The two side walls of a toy solar car need a tie at their front ends, which also closes the bonnet ahead of the solar panel.

Take the middle of the plate as datum, x across the car and y up the slope. The walls are 3 mm thick, with their middles at x = ±21.5. Each has a tab on its sloping edge, 10 mm long and 3.5 mm high, centred at y = 1. The panel's front edge lies at y = 12.5, and the walls end at y = -11.5. The front wheels turn beside the plate, with their inner faces at x = ±35.4 at the closest.

Pupils press it on by hand and may use wood glue. It carries no load beyond handling. Quantity is 20,000 a year, and the outline changes yearly.

An outline that changes every year rules out a tool, so this is a laser-cut plate of 3 mm MDF. At that thickness the 3.5 mm tabs come through and stand 0.5 mm proud, where the pupil can see that the plate is home.

Two slots, 9.9 x 3 mm, sit at x = ±21.5 and 1 mm up the slope from the middle. They are 0.1 mm shorter than the tabs, so the plate holds while the glue sets.

The plate is 22 mm long. That leaves 1.5 mm to the panel and covers the walls almost to their front ends. It is 60 mm wide, 5.4 mm clear of each wheel at the closest. The two front corners have an 8 mm radius, so that they don't poke a hand.

The part in FreeCAD (millimetres):

```python
"""Nose plate."""

import FreeCAD as App
import Part
from FreeCAD import Vector

T = 3  # MDF, measured for each batch
TAB_TIGHT = 0.1  # a slot is so much shorter than its tab; a trial cut sets the kerf offset to hold this
WALL_X = 21.5  # middle of the board
NOSE_W, NOSE_L, NOSE_R = 60, 22, 8
NOSE_S = -90.5
NOSE_TAB_L, NOSE_TAB_S = 10, -89.5


def both_sides(*points):
    return [(side * x, y) for x, y in points for side in (1, -1)]


def slots_sketch(tab_length, y):
    """The two slots by which a plate sits on the walls."""
    length = tab_length - TAB_TIGHT
    return Part.makeCompound([
        Part.makePlane(T, length, Vector(x - T / 2, y - length / 2, 0))
        for x, y in both_sides((WALL_X, y))
    ])


slots = slots_sketch(NOSE_TAB_L, NOSE_TAB_S - NOSE_S)
nose = Part.makeBox(NOSE_W, NOSE_L, T, Vector(-NOSE_W / 2, -NOSE_L / 2, 0))
corners = [
    e for e in nose.Edges
    if abs(e.CenterOfMass.z - T / 2) < 0.001 and e.CenterOfMass.y < -NOSE_L / 2 + 0.001
]
nose = nose.makeFillet(NOSE_R, corners)
nose = nose.cut(slots.extrude(Vector(0, 0, T)))

result = nose
Part.show(result)
```
